The front of the arm's base scrapes along door frames and kerbs. Give it a rubbing face that a workshop can replace.

Heights count from the deck and sideways positions from the vehicle's centre plane, left negative. The base's front face is flat, from −71 to 67 mm sideways and from 7 to 28.7 mm high, with 4 mm radii at its upright corners. It has four M2.5 threads, 5 mm deep, at −63, −22, 20 and 60 mm, all 19 mm high. Above it, from 29.7 mm up, the cover's lip stands 1.5 mm forward of the face. An obstacle that slides up the face must not catch under that lip. It is used outdoors in all weather. One per robot, 150 a year.

This is a wear part, so it should be cheap to cut and quick to change: a flat strip of 6061 sheet, laser cut, countersunk and anodised, with no bends.

The sheet is 1.5 mm thick, which brings its face level with the cover's lip, so an obstacle slides past the joint. It is 132 mm long, 3 mm short of the base at either end, and 18 mm high. Centred on the threads, it runs from 10 to 28 mm above the deck and stays 1.7 mm below the lip, so it comes off without touching the cover.

Four 2.9 mm holes clear the M2.5 screws by 0.2 mm all round. Screw heads that stand proud won't do on a rubbing face: even a button head stands about 1.4 mm out, catches what slides up the strip, and wears until no key will turn it. So the holes are countersunk at 90° to 5.5 mm, which goes 1.3 mm deep into the 1.5 mm sheet, for flat-head M2.5 screws. Their heads, 4.7 mm across and 1.5 mm high, sit level with the face. Such heads centre themselves and take up the play, so the holes must match the threads within 0.1 mm. The corners have 2 mm radii so that they don't cut hands.

The part in CadQuery (millimetres):

```python
"""Front strip. x is the sideways position, y counts up from the threads, 19 mm above the deck, and z = 0 is the outer face."""

import cadquery as cq

TRAY_Y = (-71, 67)
STRIP_T = 1.5
STRIP_SCREWS = (-63, -22, 20, 60)

strip = (
    cq.Workplane("XY", origin=(TRAY_Y[0] + 3, 0, 0))
    .box(TRAY_Y[1] - TRAY_Y[0] - 6, 18, STRIP_T, centered=(False, True, False))
    .edges("|Z")
    .fillet(2)
    .copyWorkplane(cq.Workplane("YX"))
    .pushPoints([(0, y) for y in STRIP_SCREWS])  # 90 degree countersinks in the outer face, 5.5 wide
    .cskHole(2 * 1.45, 5.5, 90)
)

result = strip
```
